A robot's 38 mm cable bundle rises through its hollow base joint and twists ±165° there, and this part must shield it from the gears and keep their grease in. It hangs from a machined seat, 118 mm across, under the iron turret, with an 80 mm bore through 15 mm of deck above it; measured down from that seat, an 80x100x10 ball bearing sits from 21 to 31 mm, gear screws sweep past 13 mm down outside a radius of 57 mm, a sleeve of 84 mm bore turns round the part from 37 to 189, and an 80x100x10 lip seal in a fixed plate lies from 214 to 224. The bearing brings 1,450 N sideways at up to 1,000 rpm, the seal sees 30 rpm, the turret is lowered into the seal blind, and 300 are made a year.

Bearing and seal both want 80 mm outside, and a 70 mm bore leaves a 5 mm wall and plenty of room for the bundle. Strength isn't the issue: 1,450 N acting 20 mm below the flange bends it by under 1 MPa. I turn it in C45 from thick tube and grind the seats of bearing and seal. Left soft, at about 200 HB, the seal's seat would miss the 45 HRC that a lip seal wants, and the lip could wear a groove that lets the grease out. So that seat is induction-hardened to at least 45 HRC, about 1 mm deep, before it is ground. The hard band runs from 210 to 222 mm down and stops short of the flared mouth, whose thin edge could crack.

A flange 112 mm across and 6 mm thick takes four M5 screws on a 100 mm circle, whose heads end 11 mm below the seat, above the sweeping gear screws. Over it a 15 mm spigot centres the pipe, with an O-ring groove against grease. Under it the pipe is 86 mm across, which gives the bearing a shoulder.

The lower end reaches 228 mm down, past the seal, and starts with a 20° cone from 75.5 mm, so the lip is spread and not cut when the turret comes down. Both mouths are flared inside, so the harness twists on no edge.

CAD program (OpenSCAD, mm):

```openscad
// Cable pipe. Its lower end is z = 0 and z points up; the flange meets the turret's seat at z = 228.
// DECK_Z, GEAR_ROOM_TOP (the seat) and PIPE_BOTTOM are heights above the floor on which the robot stands.

$fn = 192;
eps = 0.01;

LEAD = 0.5;  // lead-in chamfer of bores, pilots and shaft ends
CONE = 20;  // degrees, of the lead-in over which a seal's lip is pushed
PLAY = 0.04;  // comes off a pilot or a shaft that slides into its bore
TIGHT = 0.01;  // goes on a shaft that is pressed into its bore
CLEARANCE = 5.5;  // M5

function cone_length(d, tip) = (d - tip) / 2 / tan(CONE);

DECK_Z = 345;
GEAR_ROOM_TOP = 330;
PIPE_D = 80;
PIPE_BORE = 70;
PIPE_BOTTOM = 102;

// Pipe screws
SCREW_CIRCLE = 100;
SCREW_COUNT = 4;
SCREW_START = 45;
SCREW_GRIP = 6;

SEAL_TIP = 75.5;  // DIN 3760: the diameter at which a shaft's lead-in cone begins
PIPE_LENGTH = DECK_Z - PIPE_BOTTOM;
PIPE_FLANGE = GEAR_ROOM_TOP - PIPE_BOTTOM;
FLANGE_D = 112;
SHOULDER_D = 86;
// The seal's seat, from z = 6 to 18, is induction-hardened to at least 45 HRC, about 1 deep, before it is ground
PIPE_FLARES = [1.5, 2.5];
PIPE_GROOVE = PIPE_FLANGE + 6;
CORD_GROOVE = [1.6, 2.5];  // depth, width

// The pipe's mouths are flared so that the harness twists on no edge.
module pipe_section() {
    r = PIPE_BORE / 2;
    low = PIPE_FLARES[0];
    high = PIPE_FLARES[1];
    slide = (PIPE_D - PLAY) / 2;
    press = (PIPE_D + TIGHT) / 2;
    shoulder = SHOULDER_D / 2;
    flange = FLANGE_D / 2;

    polygon([
        [SEAL_TIP / 2, 0],
        [slide, cone_length(2 * slide, SEAL_TIP)],
        [slide, PIPE_FLANGE - 31],
        [press, PIPE_FLANGE - 31],
        [press, PIPE_FLANGE - 21],
        [shoulder - LEAD, PIPE_FLANGE - 21],
        [shoulder, PIPE_FLANGE - 21 + LEAD],
        [shoulder, PIPE_FLANGE - SCREW_GRIP],
        [flange - LEAD, PIPE_FLANGE - SCREW_GRIP],
        [flange, PIPE_FLANGE - SCREW_GRIP + LEAD],
        [flange, PIPE_FLANGE - LEAD],
        [flange - LEAD, PIPE_FLANGE],
        [slide, PIPE_FLANGE],
        [slide, PIPE_LENGTH - LEAD],
        [slide - LEAD, PIPE_LENGTH],
        [r + high, PIPE_LENGTH],
        [r, PIPE_LENGTH - 2 * high],
        [r, 2 * low],
        [r + low, 0]
    ]);
}

module cord_groove(pilot, z) {
    rotate_extrude()
        translate([pilot / 2 - CORD_GROOVE[0], z - CORD_GROOVE[1] / 2])
            square([CORD_GROOVE[0] + 1, CORD_GROOVE[1]]);
}

module screw_holes() {
    for (k = [0 : SCREW_COUNT - 1])
        rotate([0, 0, SCREW_START + 360 * k / SCREW_COUNT])
            translate([SCREW_CIRCLE / 2, 0, PIPE_FLANGE - SCREW_GRIP - eps])
                cylinder(d = CLEARANCE, h = SCREW_GRIP + 2 * eps);
}

difference() {
    rotate_extrude() pipe_section();
    cord_groove(PIPE_D, PIPE_GROOVE);
    screw_holes();
}
```
